Each pole of a 35 A circuit breaker has two moving contacts on one shaft: a main one, and an isolating one in a bypass. The same part must serve as both. Sizes are in mm from the shaft's axis, arm level.

- 3 mm shaft; 2.3 of room along it.
- Fixed tips, 4 long, centred 26.3 behind the axis. Their undersides are 2.3 (main) and 3.1 (isolating) above it.
- Open, the arm is turned 16.5° down and must leave at least 5.5 to either tip.
- The carrier that turns both arms holds them down by a stop on their top edge, 2.5 above the axis and 4.2 to 7 behind it. A solenoid's 2 mm rod strikes the same edge of the main arm, 12.3 behind the axis.
- A coil spring, bore 3.2, presses down with 16 N, 7 in front of the axis and 2 above it. Contact force: at least 4 N.
- A flexible lead of up to 6 mm² is welded on, 1.5 in front and 5 above.
- 35 A continuously, with at most 0.1 W lost in the arm.
- 20,000 operations; 360,000 a year.

A flat lever does everything asked here, so the arm is blanked from 2 mm copper and silver-plated, because bare copper would oxidise at the contact.

The beam is 5 mm high, which gives 10 mm². Over about 28 mm that is 0.0175 x 0.028 / 10 = 0.05 milliohm, or 0.06 W at 35 A. Round the shaft hole the hub grows to 8.4 mm, so 5.3 x 2 = 10.6 mm² remains beside the 3.1 mm bore.

The nose lies 27 mm behind the shaft and the spring 7 mm in front: 16 x 7 / 27 = 4.1 N of contact force. The nose is round, with a 3 mm radius, so it bears on the flat of either tip, though the closed arm stands 2.5° down at the main one and 0.8° down at the isolating one. Turned down by 16.5°, it leaves 6.5 mm to the main tip and 7.3 mm to the isolating one.

A 2 mm wide nib stands in the spring's bore and keeps it on the tail. The ear for the lead is 3 x 2 = 6 mm², as much as the lead itself, and sits close to the shaft, where the lead moves least.

CAD program (CadQuery, mm):

```python
"""Contact arm."""

import cadquery as cq

PLAY = 0.1
PIN_D = 3
ARM_T, ARM_TOP, ARM_NOSE, NOSE_R, ARM_TAIL, ARM_EAR = 2, 2.5, (27, 0.5), 3, (-7, 2), (-1.5, 5)


def span(u0, v0, u1, v1):
    """A rectangle between two corners."""
    return (
        cq.Workplane("YZ")
        .moveTo(u0, v0)
        .rect(u1 - u0, v1 - v0, centered=False)
        .extrude(ARM_T / 2, both=True)
    )


def disc(at, radius):
    return cq.Workplane("YZ").moveTo(*at).circle(radius).extrude(ARM_T / 2, both=True)


y, z = ARM_TAIL
arm = (
    disc((0, 0), 4.2)
    .union(span(0, -2.5, ARM_NOSE[0], ARM_TOP))
    .union(disc(ARM_NOSE, NOSE_R))
    .union(span(y - 2.8, -z, 0, z))
    .union(span(y - 1, 0, y + 1, z + 2))  # nib in the contact spring
    .union(span(ARM_EAR[0] - 1.5, 0, ARM_EAR[0] + 1.5, ARM_EAR[1] + 1))  # ear for the flexible lead
    .cut(disc((0, 0), (PIN_D + PLAY) / 2))
)

result = arm
```
